We need floor and side walls, in one piece, of the electronics box on a tow tractor's rear deck. Separate end plates close front and rear.

Datum: the deck's top, above the rear axle, x to the tail. The box may fill x -320 to 300 and y ±390, between the tractor's side plates. Only behind x 205, where these no longer rise above the deck, may its rails reach out to y ±430. Inside goes a tray of 470 × 680 on four rubber mounts, whose M6 studs pass into the deck at x -221.5 and 208.5, y ±320. Four M8 threads in the deck at x -196.5 and 183.5, y ±220, hold the box.

Each wall takes a snap-in fan (92 × 92, 34 deep), a snap-in handle (98 × 34) and a bow rail with M6 screws 154 apart. The lid's underside is 210 up. It has M4 pins at x -260 and 247, 200 up, and must shift slightly along x when it's tightened. IPX4, 300 a year.

A U of 2 mm DC01 gives floor and both walls with two bends, so no seam runs along the foot of the side walls. The blank is laser cut with all its openings, bent, and powder coated once the ends are welded in.

The body is 557 long and 750 wide, which leaves 33 mm beside the tray. The fans reach in 32 mm, so the tray can still be lowered past them. The walls end at 208 mm, 2 mm under the lid, so the lid never rocks on them.

The mounts' studs pass through 6.6 mm holes straight into the deck. The thin floor therefore only gets clamped and doesn't carry the electronics in bending. The M8 screws have 9 mm holes.

For the lid's pins each wall has two slots, 9 × 5. They hold the lid down but let it move about 2.5 mm each way along x as it is drawn tight.

The model, in FreeCAD:

```python
"""Box body."""

import FreeCAD as App
import Part
from FreeCAD import Vector

DECK_Z = 590
HANDLE_HOLE = (98, 34)
BOX_X = (-285, 272)
BOX_Y = 375
BOX_TOP = 802
BOX_T = 2
BOX_H = BOX_TOP - BOX_T - DECK_Z
LID_SCREW_DROP = 12
LID_PIN_SLOT = (9, 5)
FAN_AT = (-158, 721)
FAN_HOLE = 92
BOX_HANDLE_AT = (-22, 717)
RAIL_X = 224
RAIL_Z = (608, 762)
TRAY_PITCH = (430, 640)
CLEAR = {3: 3.4, 4: 4.5, 5: 5.5, 6: 6.6, 8: 9, 10: 11, 12: 13.5, 14: 15.5, 16: 17.5}
BOX_MID = sum(BOX_X) / 2


def grid(x, y):
    return [(i * x / 2, j * y / 2) for i in (-1, 1) for j in (-1, 1)]


def block(y, z, r):
    """A block from z up to the rim, with its long bottom edges rounded."""
    box = Part.makeBox(BOX_X[1] - BOX_X[0], 2 * y, BOX_H - 2 - z, Vector(BOX_X[0], -y, z))
    edges = [e for e in box.Edges
             if abs(e.CenterOfMass.z - z) < 1e-4 and abs(abs(e.CenterOfMass.y) - y) < 1e-4]
    return box.makeFillet(r, edges)


def window(x, z, width, height):
    """A rectangular opening through both sides."""
    return Part.makeBox(width, 2 * BOX_Y, height, Vector(x - width / 2, -BOX_Y, z - height / 2))


def slot(x, z, width, height):
    """A round-ended slot through both sides."""
    r = height / 2
    a = width / 2 - r
    p = [Vector(x + u, -BOX_Y, z + v)
         for u, v in ((-a, -r), (a, -r), (a + r, 0), (a, r), (-a, r), (-a - r, 0))]
    wire = Part.Wire([
        Part.LineSegment(p[0], p[1]).toShape(),
        Part.Arc(p[1], p[2], p[3]).toShape(),
        Part.LineSegment(p[3], p[4]).toShape(),
        Part.Arc(p[4], p[5], p[0]).toShape(),
    ])
    return Part.Face(wire).extrude(Vector(0, 2 * BOX_Y, 0))


body = block(BOX_Y, 0, 2 * BOX_T).cut(block(BOX_Y - BOX_T, BOX_T, BOX_T))

cuts = [
    window(BOX_HANDLE_AT[0], BOX_HANDLE_AT[1] - DECK_Z, *HANDLE_HOLE),
    window(FAN_AT[0], FAN_AT[1] - DECK_Z, FAN_HOLE, FAN_HOLE),
]
for z in RAIL_Z:
    cuts.append(Part.makeCylinder(CLEAR[6] / 2, 2 * BOX_Y, Vector(RAIL_X, -BOX_Y, z - DECK_Z), Vector(0, 1, 0)))
for x, y in grid(*TRAY_PITCH):
    cuts.append(Part.makeCylinder(CLEAR[6] / 2, BOX_T, Vector(BOX_MID + x, y, 0)))
for x, y in grid(380, 440):
    cuts.append(Part.makeCylinder(CLEAR[8] / 2, BOX_T, Vector(BOX_MID + x, y, 0)))
for x in (BOX_X[0] + 25, BOX_X[1] - 25):
    cuts.append(slot(x, BOX_TOP - LID_SCREW_DROP - DECK_Z, *LID_PIN_SLOT))

result = body.cut(cuts)
Part.show(result)
```
